Air and dirty water are sucked through our robot's waste tank by two upright pipes inside it: one brings the mixture in, the other takes the air out to the fan. Design the pipe, the same for both; 3,000 a year.

Heights are from the tank's foot. The tank is HDPE. Over the ports its floor is raised, with its underside at 20 mm and a wall of 4 mm, and has a 32 mm hole for each pipe. Below it a rubber seal for a 32 mm spigot needs the pipe's end at 7 mm.

The water stops rising at 225 mm. The roof's inner face is at 280 mm. Each pipe carries a push-on fitting for 32 mm pipe; the taller one rises 34 mm above the pipe's end. They are pushed on through the tank's mouth, once the pipes are in. The taller one grips 11 mm of pipe and can be lifted into the mouth; the other rises 26 mm, grips 15 mm and lies partly under the roof. Suction is 0.06 bar. No joint may leak into the fan.

The upper end has to stand above the water and still leave room to lift the fittings on. The lower fitting sets the limit, as the roof is over it: 280 - 26 - 15 = 239 mm. So the end must lie between 225 and 239 mm. I put it at 238 mm, 13 mm over the highest water and with 8 mm of air between the taller fitting and the roof. The lower end runs through the tank's floor to 7 mm, so the pipe is its own spigot for the seal, and no adapter can leak. That makes it 231 mm long.

It is plain HDPE tube, 32 mm outside, so that it can be welded to the tank's floor; glue holds poorly on this plastic. The 2.5 mm wall leaves a 27 mm bore for the air and is far stiffer than 0.06 bar asks, while giving the push-on fittings something firm to grip.

Sawing stock tube to length and deburring both ends is all it needs; a burr would score the rubber seal. Both ends are square and alike, so it can't be fitted upside down.

The part in build123d (millimetres):

```python
"""Standpipe. Its lower end stands out under the tank's step, and plugs into a port seal."""

from build123d import *

CHIMNEY = 20
PIPE_D = 32
PIPE_WALL = 2.5
PIPE_L = 238
TANK_SPIGOT = 13


def rect(middle, size):
    return [(middle[0] + a * size[0] / 2, middle[1] + b * size[1] / 2) for a, b in ((-1, -1), (1, -1), (1, 1), (-1, 1))]


def turned(profile, mode=Mode.ADD):
    """A profile of (radius, z) turned about z. A third number rounds that corner."""
    with BuildSketch(Plane.XZ) as sketch:
        Polygon(*[p[:2] for p in profile], align=None)
        for *corner, radius in (p for p in profile if len(p) > 2):
            fillet(sketch.vertices().sort_by_distance((*corner, 0))[0], radius)
    return revolve(sketch.sketch.faces(), Axis.Z, mode=mode)


with BuildPart() as pipe:
    turned(rect(((PIPE_D - PIPE_WALL) / 2, (CHIMNEY - TANK_SPIGOT + PIPE_L) / 2), (PIPE_WALL, PIPE_L - CHIMNEY + TANK_SPIGOT)))

result = pipe.part
```
